- Passes a gas spring's push to a truck's folding platform, to hold it upright and slow its fall.
- Datum: the platform's hinge axis with the platform upright; y away from the truck, z up.
- Platform: its flat tread face is at y -17 and starts at z 30. Two M8 threads enter it at z 66 and 90.
- Gas spring: 750 N. The centre of its eye must be at y 33, z -22, which gives it an arm of 25 to 40 mm all the way. The eye turns on an 8 mm shoulder screw with an M6 thread, and its middle plane is 20.5 mm outboard of the M8 threads.
- Seen from the lever, the push turns through 90 degrees as the platform comes down: from square to the tread to along it.
- The truck's rear skin is at y -55.
- One per truck, 150 a year.

The spring's eye sits below and beyond the hinge, while the threads are above it on the truck's side of the platform. The lever therefore has to reach round the hinge, and a flat hook cut from 20 mm S355 plate does it without bends or welds.

Its upright leg is 12 mm deep and lies on the tread face, with two 9 mm holes for the M8 screws. The leg and cap heads end at y -37, well short of the skin. Below the hinge a foot 22 mm high runs out to the eye, with inner and outer corners rounded 14 and 32 mm.

The leg is weakest where it leaves the platform's edge at z 30. Half way down, the push acts 76 mm from there: 750 N x 76 mm = 57 N m. On 20 x 12² / 6 = 480 mm³ that is 119 MPa. The eye also stands 20.5 mm to the side of the leg's middle, so the part of the push that runs along the leg, 750 N x 56 / 76 = 550 N, bends it sideways: 550 N x 20.5 mm = 11.3 N m, on 12 x 20² / 6 = 800 mm³ another 14 MPa. With 2 MPa of plain compression the worst corner has 135 MPa, just under two fifths of yield.

The M6 thread goes through the full 20 mm. The plate's outer face is 10.5 mm from the eye's middle, which leaves room for a spacer.

The model, in CadQuery:

```python
"""Strut lever."""

import cadquery as cq

CLEAR = {3: 3.4, 4: 4.5, 5: 5.5, 6: 6.6, 8: 9, 10: 11, 12: 13.5, 16: 17.5}  # ISO 273 clearance holes
PLATFORM_FACE = -17
LEVER_T = 20
LEVER_PIN = (33, -22)
LEVER_SCREWS = (66, 90)

(y, z), top = LEVER_PIN, LEVER_SCREWS[1] + 12
back = PLATFORM_FACE - 12

lever = (
    cq.Workplane("YZ")
    .moveTo(PLATFORM_FACE, top)
    .lineTo(back + 3, top)
    .tangentArcPoint((back, top - 3), relative=False)
    .lineTo(back, z - 11 + 32)
    .tangentArcPoint((back + 32, z - 11), relative=False)
    .lineTo(y + 1, z - 11)
    .tangentArcPoint((y + 11, z - 1), relative=False)
    .lineTo(y + 11, z + 1)
    .tangentArcPoint((y + 1, z + 11), relative=False)
    .lineTo(PLATFORM_FACE + 14, z + 11)
    .tangentArcPoint((PLATFORM_FACE, z + 11 + 14), relative=False)
    .close()
    .pushPoints([LEVER_PIN])
    .circle(6 / 2)
    .extrude(LEVER_T)
)

screw_holes = (
    cq.Workplane("XZ", origin=(0, PLATFORM_FACE, 0))
    .pushPoints([(LEVER_T / 2, z) for z in LEVER_SCREWS])
    .circle(CLEAR[8] / 2)
    .extrude(12)
)

result = lever.cut(screw_holes)
```
